Three joints of a robot arm turn on a reducer at one side and a ball bearing at the other. The same hollow journal has to carry that bearing in all three places, with cables running through it.

Datum: face A, where the journal's flange meets the first joint's wall; mm, outward.

- Bearing: 25 × 37 × 7, from 11 to 18, inner ring pressed on and kept from walking off.
- First joint: the journal comes from inside through a 29 bore in a 6 thick wall, which centres it.
- Other two: the flange sits from outside on a face at −4, centred by a 51 bore.
- All three have M3 threads on radius 30, at 35, 145, 215 and 325°.
- A plastic cable liner is pressed into a 19 bore from the outer end, and snaps out behind it.
- Radial load: 1 kN at most.
- Length beyond A: 25 at most.
- 120 a year.

One ring fits all three joints because it has two centring diameters. The 29 mm neck locates it in the first joint's wall. A 51 mm spigot, 2 mm long, behind the flange locates it in the other two. The flange is 68 mm across and 4 mm thick, with four plain holes, so screws can enter from either face.

All these diameters must run true to the bearing seat, so the ring is turned and then drilled.

At 1 kN the neck bends with 1,000 × 14.5 = 14,500 N mm at the flange, only about 7 MPa in a 29 mm tube with a 19 mm bore. Strength does not decide the material. I take 7075-T6 for its hard surface under the pressed inner ring, and because it is much lighter than steel.

The 25 mm seat starts at a shoulder 11 mm out. A circlip groove right behind the bearing keeps it on, and the ring ends at 21 mm.

The part in build123d (millimetres):

```python
"""Support ring."""

import math
from build123d import *

CLEARANCE = {3: 3.4, 4: 4.5, 5: 5.5}
COUNTERBORE = {3: 6, 4: 8, 5: 9.5}
LEAD_IN = 0.5
SLIP = 0.04  # off a made spigot
BEARING_BORE = 25
BEARING_W = 7
RING_FLANGE_D, RING_FLANGE_T, RING_SPIGOT_D, RING_SPIGOT_L = 68, 4, 51, 2
RING_NECK_D, RING_NECK_L, RING_END, RING_BORE = 29, 11, 21, 19
RING_SCREW_R, RING_SCREW_ANGLES = 30, (35, 145, 215, 325)
CLIP_GROOVE_D = 23.9
CLIP_GROOVE_W = 1.3
HANGING = (Align.CENTER, Align.CENTER, Align.MAX)
FLIP = Rot(180, 0, 0)


def polar(radius, angle):
    return radius * math.cos(math.radians(angle)), radius * math.sin(math.radians(angle))


def above(points, z=0, frame=Location()):
    """Places for holes and screws that enter from +Z."""
    return [frame * Pos(x, y, z) for x, y in points]


RING_SCREWS = [polar(RING_SCREW_R, angle) for angle in RING_SCREW_ANGLES]


def section(*points):
    """Half the section of a turned piece: (radius, height)."""
    with BuildSketch(Plane.XZ) as shape:
        Polygon(*points, align=None)
    return shape.sketch


def bore(places, diameter, depth):
    with Locations(*places):
        Cylinder(diameter / 2, depth, align=HANGING, mode=Mode.SUBTRACT)


def screw_holes(places, size, depth, sunk=0):
    """Clearance holes under the places where the heads bear, counterbored as far above them as given."""
    bore(places, CLEARANCE[size], depth)
    if sunk:
        bore([place * FLIP for place in places], COUNTERBORE[size], sunk)


def support_ring_section():
    inner, spigot, neck, journal = RING_BORE / 2, (RING_SPIGOT_D - SLIP) / 2, (RING_NECK_D - SLIP) / 2, (BEARING_BORE + 0.01) / 2
    back, groove = -RING_FLANGE_T - RING_SPIGOT_L, RING_NECK_L + BEARING_W
    return section((inner, back), (spigot - LEAD_IN, back), (spigot, back + LEAD_IN), (spigot, -RING_FLANGE_T), (RING_FLANGE_D / 2, -RING_FLANGE_T), (RING_FLANGE_D / 2, 0),
                   (neck, 0), (neck, RING_NECK_L - LEAD_IN), (neck - LEAD_IN, RING_NECK_L), (journal, RING_NECK_L), (journal, groove), (CLIP_GROOVE_D / 2, groove),
                   (CLIP_GROOVE_D / 2, groove + CLIP_GROOVE_W), (journal, groove + CLIP_GROOVE_W), (journal, RING_END - LEAD_IN), (journal - LEAD_IN, RING_END),
                   (inner + LEAD_IN, RING_END), (inner, RING_END - LEAD_IN))


with BuildPart() as ring:
    revolve(support_ring_section(), Axis.Z)
    screw_holes(above(RING_SCREWS), 3, RING_FLANGE_T)

result = ring.part
```
